In the shoulder of a guide robot, a steel pinion of module 1.5 with 20 teeth, 8 mm wide, drives this gear at 48 mm centres. The gear is also the middle of a slip clutch: it rides on a 19.96 mm journal between two friction linings, 40 mm outside and 20 mm inside, which are squeezed together with 480 N. Up to 4.5 N m it drives the flipper, and above that it must turn freely on the journal. Taking the face against the outer lining as datum, a fixed stop lug stands 9.5 mm behind it, from a radius of 23 mm outward. Movement is slow and intermittent, indoors. Two go into each robot, 120 a year.

Centres of 48 mm and 20 teeth on the pinion leave 2 × 48 / 1.5 − 20 = 44 teeth, a ratio of 2.2. The rim is as wide as the pinion, 8 mm, and clears the stop lug by 1.5 mm.

At 4.5 N m the teeth carry 4.5 / 0.033 = 136 N. Aluminium 7075 takes that easily at this width. Its teeth are greased against wear on the steel pinion.

The shape is a plain disc, since both faces have to be flat for the linings. They press on it with only about 0.5 MPa. The 20 mm bore leaves 0.04 mm on the journal, enough to slip round but not to wobble. Bore and rim are turned in one chucking before hobbing, so the teeth run true to the journal.

The model, in build123d:

```python
"""Shoulder gear. The face against the outer lining lies at z = -17; the stop lug is beyond the other face, toward -z."""

import math
from build123d import *

def sin(degrees):
    return math.sin(math.radians(degrees))


def cos(degrees):
    return math.cos(math.radians(degrees))


def tan(degrees):
    return math.tan(math.radians(degrees))


SHOULDER_MODULE, SHOULDER_TEETH, SHOULDER_PINION = 1.5, 44, 20
GEAR_W = 8
GEAR_OUT = -17
CLUTCH_BORE = 20
BACKLASH = 0.25  # of a pair; takes 0.3 of error in the centres of laser-cut holes


def chamfered(profile):
    """Corners (radius, z) of a turned section; a third number chamfers that corner."""
    out = []
    for k, (r, z, *size) in enumerate(profile):
        ways = [(Vector(*q[:2]) - Vector(r, z)).normalized() for q in (profile[k - 1], profile[(k + 1) % len(profile)])]
        out += [(round(r + w.X * size[0], 3), round(z + w.Y * size[0], 3)) for w in ways] if size else [(r, z)]
    return out


def turned(profile):
    """Revolves a section about z."""
    with BuildSketch(Plane.XZ, mode=Mode.PRIVATE) as section:
        Polygon(*chamfered(profile), align=None)
    revolve(section.sketch, Axis.Z)


def gear_outline(module, teeth):
    """Involute spur teeth of 20 degrees, one of them on +x."""
    pitch = module * teeth / 2
    base, tip, root = pitch * cos(20), pitch + module, pitch - 1.25 * module

    def half_angle(r):
        roll = math.acos(min(base / r, 1))
        return math.degrees((math.pi * module - BACKLASH) / (4 * pitch) + tan(20) - math.radians(20) - math.tan(roll) + roll)

    def at(r, angle):
        return Vector(r * cos(angle), r * sin(angle))

    radii, edges = [root + (tip - root) * k / 4 for k in range(5)], []
    for k in range(teeth):
        mid, step = 360 * k / teeth, 360 / teeth
        up, down = ([at(r, mid + s * half_angle(r)) for r in radii] for s in (-1, 1))
        edges += [Edge.make_spline(up), Edge.make_three_point_arc(up[-1], at(tip, mid), down[-1]), Edge.make_spline(down[::-1]),
                  Edge.make_three_point_arc(down[0], at(root, mid + step / 2), at(root, mid + step - half_angle(root)))]
    return Face(Wire(edges))


def cut_teeth(module, teeth, low):
    """Cuts the gaps out of a turned blank whose rim begins at low."""
    outside = Face(Wire.make_circle(module * teeth), [gear_outline(module, teeth).outer_wire()])
    extrude(Plane.XY.offset(low) * outside, amount=GEAR_W, dir=(0, 0, 1), mode=Mode.SUBTRACT)


GEAR_IN = GEAR_OUT - GEAR_W
GEAR_TIP, PINION_TIP = (SHOULDER_MODULE * (teeth + 2) / 2 for teeth in (SHOULDER_TEETH, SHOULDER_PINION))
SHOULDER_GEAR = [(CLUTCH_BORE / 2, GEAR_IN, 0.4), (GEAR_TIP, GEAR_IN), (GEAR_TIP, GEAR_OUT), (CLUTCH_BORE / 2, GEAR_OUT, 0.4)]

with BuildPart() as gear:
    turned(SHOULDER_GEAR)
    cut_teeth(SHOULDER_MODULE, SHOULDER_TEETH, GEAR_IN)

result = gear.part
```
